- A cross bar in front of a treadmill's runner, to hold while the pulse is read. Datum: its middle.
- It lies on a flat steel plate that supports it for 81 mm to each side.
- A rubber sleeve with a closed end covers it from 118 mm outwards on each side. The sleeves are 38 mm across outside, but 34 mm over their inner 50 mm. They are 209 mm long with a 12 mm end wall, and need at least 4 mm of rubber all round.
- Each sleeve has a metal contact above and one below. Their thin leads go inward at 288 mm from the middle.
- All four leads come out forward, 45 mm left of the middle, through a grommet for a 6 mm hole.
- A person may lean on it anywhere with 900 N.
- Sweat; 3,000 a year.

The leads have to run inside, so the bar is a tube. The sleeve's slim end allows up to 26 mm; I take 25.4 mm with a 3 mm wall, which leaves 4.3 mm of rubber there and 6.3 mm under the hand.

The worst load is at the very end, 233 mm beyond the plate: 900 x 233 mm = 210 N m on a section modulus of 1,061 mm³, or 198 MPa. S235 would be close to yielding, so it is S355.

The bar is 628 mm long and reaches almost to the sleeves' closed ends, so no hand can bend bare rubber.

It is sawn and drilled, then welded to the plate. A 5 mm hole goes through both walls at 288 mm on each side, for the upper and the lower lead. Hardly any bending reaches that far out. The 6 mm outlet is in the front wall, within the supported length. Powder coat keeps sweat off the steel.

CAD program (OpenSCAD, mm):

```openscad
// Handlebar.

$fn = 96;

SIDES = [1, -1];
BAR_D = 25.4;
BAR_WALL = 3;
BAR_HALF = 314;
GRIP_WIRE = 288;
BAR_OUTLET = 45;

module tube() {
    rotate([90, 0, 0])
        linear_extrude(height = 2 * BAR_HALF, center = true)
            difference() {
                circle(d = BAR_D);
                circle(r = BAR_D / 2 - BAR_WALL);
            }
}

// wire outlet, through the front wall only
module outlet() {
    translate([0, BAR_OUTLET, 0])
        rotate([0, 90, 0])
            cylinder(h = BAR_D, d = 6);
}

// grip wire holes, through both walls
module grip_holes() {
    for (s = SIDES)
        translate([0, s * GRIP_WIRE, 0])
            cylinder(h = 2 * BAR_D, d = 5, center = true);
}

difference() {
    tube();
    outlet();
    grip_holes();
}
```
